Hand-held thread snips need a blade that shears against an identical blade, turned over about the x axis.

Datum: the pivot axis at x = y = 0, with x toward the point, y toward the blade's back, and the shear face at z = 0. Sizes in mm.

- The point lies at x = 112.
- Each blade turns 3° from rest to shut. At rest the points are at least 9 apart and the edges still overlap at the heel; shut, the points have passed.
- At least 28 of cutting length at rest.
- Two countersunk screws, 2 mm with 90° heads of 4 mm, at (60.5, 5.5) and (77, 6.1). The other blade sweeps across them.
- The holder leaves room from x = 55, up to y = 11 and 1.5 deep. It leans each blade's point 0.75° toward the other blade, so that flat blades press together where their edges cross.
- Edge load: up to 37 N near the heel, 26 N at the point.
- Sweat, steam and oil; no rust on cloth.

Quantity: 200,000 a year.

Thread wears an edge and sweat rusts it, so the blade is 420 stainless steel, hardened and passivated. It is stamped from 1.2 mm strip and ground to 1.1 mm, which gives a flat shear face and a 45° bevel.

The edge runs from (72.5, −1.4) to (112, 5.4). At rest the heels overlap by 2.8 mm, the edges cross at x = 80.6, and about 31 mm of cut lies ahead. The points stand about 10.7 mm apart. The point lies 2.8° off the centre line, so 3° of turn on each side takes the points past each other by 0.9 mm.

The 4.6 mm countersinks put the 4 mm screw heads 0.3 mm below the shear face, clear of the other blade. Each leaves a 0.4 mm land round its 3.2 mm hole. At least 2.1 mm of metal remains between hole and outline, enough for piercing. The outline's corners are rounded for the die, by 4.4 mm at the rear.

The part in FreeCAD (millimetres):

```python
"""Bright blade."""

from math import radians, tan

import FreeCAD as App
import Part
from FreeCAD import Vector

BLADE_T = 1.1
BEVEL = 45
HEEL_X, NOSE_X, TIP_X = 56.2, 91, 112
BACK_HEEL, BACK_NOSE = (HEEL_X, 9), (NOSE_X, 10.9)
EDGE_HEEL, EDGE_TIP = (72.5, -1.4), (TIP_X, 5.4)
BLADE = [(HEEL_X, 0.6, 4.4), (*EDGE_HEEL, 0.6), (*EDGE_TIP, 0.3), (TIP_X, 6.1, 0.3),
         (*BACK_NOSE, 0.6), (*BACK_HEEL, 4.4)]
SCREW_AT = [(60.5, 5.5), (77, 6.1)]
HOLE_D, SINK_D = 3.2, 4.6

corners = [Vector(x, y, 0) for x, y, radius in BLADE]
blade = Part.Face(Part.makePolygon(corners + corners[:1])).extrude(Vector(0, 0, BLADE_T))
for x, y, radius in BLADE:
    middle = Vector(x, y, BLADE_T / 2)
    corner = min(blade.Edges, key=lambda e: e.CenterOfMass.distanceToPoint(middle))
    blade = blade.makeFillet(radius, [corner])

heel = Vector(*EDGE_HEEL, 0)
edge = Vector(*EDGE_TIP, 0) - heel
inward = Vector(-edge.y, edge.x, 0).normalize()
start = heel - edge * 2
top = start + Vector(0, 0, BLADE_T)
profile = Part.makePolygon([start, top + inward * (BLADE_T / tan(radians(BEVEL))), top, start])
bevel = Part.Face(profile).extrude(edge * 4)

# The screws are sunk from below
result = blade.cut(bevel)
for x, y in SCREW_AT:
    hole = Part.makeCylinder(HOLE_D / 2, BLADE_T, Vector(x, y, 0))
    sink = Part.makeCone(SINK_D / 2, 0, SINK_D / 2, Vector(x, y, 0))
    result = result.cut(hole).cut(sink)

Part.show(result)
```
